Hot resin will be cast under pressure round a slit copper socket at 24 kV. Your part keeps the resin out and steers the incoming 7.9 mm pin. Measure z from the shoulder on the copper rod where the part begins.

The rod is 15 mm in diameter below z 0, and the outside should continue it flush. Its seat is 13.025 mm up to z 6, then tapers to 12 mm at z 8. From there six fingers run up to z 38, with springs round them 12 mm across outside. The pin pushes the fingers outward by about 0.25 mm, and they must not touch anything. The tip of the finished insulator is at z 42.5; stay below it. During casting a nose of the mould reaches in from there and presses on your part's end, where it is 10 mm across; it can close an opening smaller than that. The part is never removed. 20,000 a year.

The part is a closed-end sleeve with a hole for the pin, turned from C360 brass bar.

Its 13 mm bore is 0.025 mm tight on the seat, which holds it and seals the resin out. With a 1 mm wall the hoop stress stays below 100,000 × 0.025/13 = 192 MPa. A 0.3 mm chamfer starts it on the rod. The same bore leaves 0.5 mm round the springs, double the fingers' movement.

The end wall starts at z 38.5, 0.5 mm beyond the finger tips, and is 2 mm thick. The top at z 40.5 leaves 2 mm to the insulator's tip. An 8.0 mm hole guides the pin within 0.05 mm of centre, so it meets all fingers alike. With its chamfer the hole is 8.6 mm across, so the mould's 10 mm nose covers it with 0.7 mm to spare all round and keeps the resin out at this end. The outer nose is rounded to 1.5 mm, because a sharp live edge would concentrate the field in the resin.

The model, in CadQuery:

```python
"""Socket hood."""

import cadquery as cq

ROD_D = 15
HOOD_BORE, HOOD_END, HOOD_R, GUIDE_D, TIP_GAP = 13, 2, 1.5, 8, 0.5
SEAT_L = 8
FINGER_L = 30
BREAK = 0.3  # of small edges
HOOD_L = SEAT_L + FINGER_L + TIP_GAP + HOOD_END

hood = (
    cq.Workplane("XY")
    .circle(ROD_D / 2)
    .extrude(HOOD_L)
    .faces(">Z").edges().fillet(HOOD_R)
    .faces("<Z").workplane().hole(HOOD_BORE, HOOD_L - HOOD_END)
    .faces(">Z").workplane().hole(GUIDE_D)
    .faces("<Z").edges(cq.selectors.RadiusNthSelector(0)).chamfer(BREAK)
    .faces(">Z").edges(cq.selectors.RadiusNthSelector(0)).chamfer(BREAK)
)

result = hood
```
